- Carries a satellite receiver with compass on top of a mast.
- Datum: centre of the mast's upper end, Z up, Y toward the aircraft's tail.
- Mast: 8 mm aluminium tube from below, joined for good.
- Receiver: 40 g, 72 mm across, with a flat underside 62 mm across and no screw holes. It lies level, with its centre at y = 24.
- Hard landings load it with ten times its weight.
- No magnetic material, because of the compass.
- Open to rain and sun. 60 a year, and the maker has no mould tools.

The receiver has no screw holes, so it needs a flat face for double-sided tape. A disc of 44 mm under its centre gives about 1,500 mm², and lies wholly within the receiver's flat underside.

The mast stands 24 mm off that centre. A tongue 16 mm wide carries the disc forward over the mast, where a neck reaches 14 mm down round the tube. Its bore is 8.4 mm for a film of glue, with a countersunk mouth. The plate closes the bore at the top, so the mast's end sets the height and rain stays out of the tube.

The plate is 3 mm thick. In a hard landing the receiver weighs about 4 N, which bends it beside the neck at less than 2 MPa. Sintered PA12 is stiff enough for that, is not magnetic, and gives neck and dish in one piece.

The model, in FreeCAD:

```python
"""Puck dish. The mast ends at the origin; the puck's middle lies behind it."""

import FreeCAD as App
import Part
from FreeCAD import Vector

MAST_D = 8
MAST_PLAY = 0.4
DISH_D = 44
DISH_T = 3
DISH_NECK = 14
PUCK_OFFSET = 24
LEAD_IN = 0.8

dish = Part.makeCylinder(DISH_D / 2, DISH_T, Vector(0, PUCK_OFFSET, 0))

# Tongue from the puck's middle to the mast, rounded around the mast
tongue = Part.Wire([
    Part.Arc(Vector(-8, 0, 0), Vector(0, -8, 0), Vector(8, 0, 0)).toShape(),
    Part.LineSegment(Vector(8, 0, 0), Vector(8, PUCK_OFFSET, 0)).toShape(),
    Part.LineSegment(Vector(8, PUCK_OFFSET, 0), Vector(-8, PUCK_OFFSET, 0)).toShape(),
    Part.LineSegment(Vector(-8, PUCK_OFFSET, 0), Vector(-8, 0, 0)).toShape(),
])
tongue = Part.Face(tongue).extrude(Vector(0, 0, DISH_T))

neck_base = Vector(0, 0, -DISH_NECK)
neck = Part.makeCone(6.5, 7.5, DISH_NECK, neck_base)
p = dish.fuse(tongue).removeSplitter().fuse(neck).removeSplitter()

# Blind mast hole from below, with a 90 degree lead-in
sink_r = MAST_D / 2 + LEAD_IN
p = p.cut(Part.makeCylinder((MAST_D + MAST_PLAY) / 2, DISH_NECK, neck_base))
p = p.cut(Part.makeCone(sink_r, 0, sink_r, neck_base))

result = p
Part.show(result)
```
